- Tightens the cable entry of a flame-retardant outdoor solar connector and must not work loose in 25 years.
- Datum: the end face of the housing's spigot; distances run out along the cable unless marked "in".
- Spigot: M16 × 1.5. From 7.5 to 9 mm in, it carries ratchet teeth on 17 mm diameter, in two opposite groups. A 19.8 mm collar starts 13.5 mm in; the nut must stop short of it.
- Clamp ring: slotted fingers end 4.5 mm out. They measure 10.2 mm across at the tip and 10.9 mm at 0.55 mm before it. The tightened nut must press them in by 0.5 mm a side.
- Cable: 5.7 mm across, passes through.
- Tightened to 2 Nm with a torque tool, started by hand.
- Load: reaction to an 80 N cable pull.
- Room: 25 mm across.
- 600,000 a year.

Tightening has to end at a fixed finger squeeze, whatever the operator's feel, so the nut seats on the spigot's end face. At that point its inner cone, 30° to the axis, has closed the fingers by 0.5 mm a side.

PA6 V0 is tough and slides on the fingers. The nut is injection moulded on a core that unscrews, which forms cone, seat and 6 mm of thread in one piece.

Beyond the thread, a 3 mm skirt with a 17.4 mm bore reaches over the teeth. Two pawls in it stand at 16.4 mm, so they catch the 17 mm teeth by 0.3 mm. The skirt is only about 0.7 mm thick between the ribs and gives as the pawls click past.

Outside, twelve ribs 2.7 mm wide and 0.5 mm high give grip. The body tapers toward the cable end, so that it leaves the tool. It is 15 mm long and 19.8 mm across, and stops 4.5 mm short of the collar.

The model, in CadQuery:

```python
"""Gland nut. z = 0 at the cable end. It seats on the spigot's end at 2 Nm; in its last turn the thin skirt lets two pawls click over the housing's teeth."""

from math import radians, tan
import cadquery as cq

DRAFT, ROOT_R = 1, 0.4
THREAD_D = 16
SPIGOT_L = 13.5
PLAY = 0.1
NUT_D, NUT_END_D, NUT_L, NUT_GAP, NUT_HOLE_D = 19.8, 18.4, 15, 4.5, 9
NUT_RIBS, RIB_W, RIB_H, RIB_EDGE = 12, 2.7, 0.5, 0.4
NUT_FLOOR, NUT_CONE, NUT_CONE_L, SKIRT_D, SKIRT_L, PAWL_D = 1.3, 30, 2.7, 17.4, 3, 16.4
NUT_SEAT = NUT_GAP + NUT_L - SPIGOT_L


def slope(length, angle=DRAFT):
    return length * tan(radians(angle))


def turned(*profile):
    """A solid of revolution about z from (diameter, z) corners; a third number rounds the corner."""
    points = [(d / 2, z) for d, z, *_ in profile]
    side = cq.Sketch().polygon(points + points[:1])
    for d, z, r in (corner for corner in profile if len(corner) == 3):
        side = side.reset().vertices(cq.selectors.NearestToPointSelector((d / 2, z, 0))).fillet(r)
    return cq.Workplane("XZ").placeSketch(side.reset()).revolve(360, (0, 0, 0), (0, 1, 0))


def nut_cone(z):
    """The diameter of the nut's inner cone, z from its cable end."""
    return NUT_HOLE_D + 2 * slope(z - NUT_FLOOR, NUT_CONE)


def nut_bore():
    """The room of the core that unscrews: hole, cone, seat and thread."""
    cone_end = NUT_FLOOR + NUT_CONE_L
    return turned((0, 0), (NUT_HOLE_D, 0), (NUT_HOLE_D, NUT_FLOOR), (nut_cone(cone_end), cone_end, ROOT_R), (nut_cone(cone_end) + 0.2, NUT_SEAT),
                  (THREAD_D, NUT_SEAT, ROOT_R), (THREAD_D, 4 * NUT_L), (0, 4 * NUT_L))


root_d = NUT_D - 2 * RIB_H
ribs = (
    cq.Workplane("YX", origin=(0, 0, NUT_L))
    .polarArray(root_d / 2, 0, 360, NUT_RIBS)
    .rect(2, RIB_W)
    .extrude(NUT_L, taper=DRAFT)
    .intersect(turned((0, 1.2), (NUT_END_D - 0.2, 1.2), (NUT_END_D + 0.6, 2.2), (NUT_D, NUT_L - RIB_EDGE), (root_d + 0.2, NUT_L), (0, NUT_L)))
)

skirt = cq.Workplane("XY", origin=(0, 0, NUT_L - SKIRT_L))
pawl_x, pawl_y = PLAY + SKIRT_D / 2, (PAWL_D + SKIRT_D) / 2
pawls = skirt.pushPoints([(-pawl_x, pawl_y), (pawl_x, -pawl_y)]).rect(SKIRT_D, SKIRT_D).extrude(SKIRT_L)
skirt_room = skirt.circle(SKIRT_D / 2).extrude(SKIRT_L).cut(pawls)

nut = (
    turned((0, 0), (NUT_END_D, 0, 1), (root_d, NUT_L), (0, NUT_L))
    .union(ribs)
    .cut(nut_bore())
    .cut(skirt_room)
)

result = nut
```
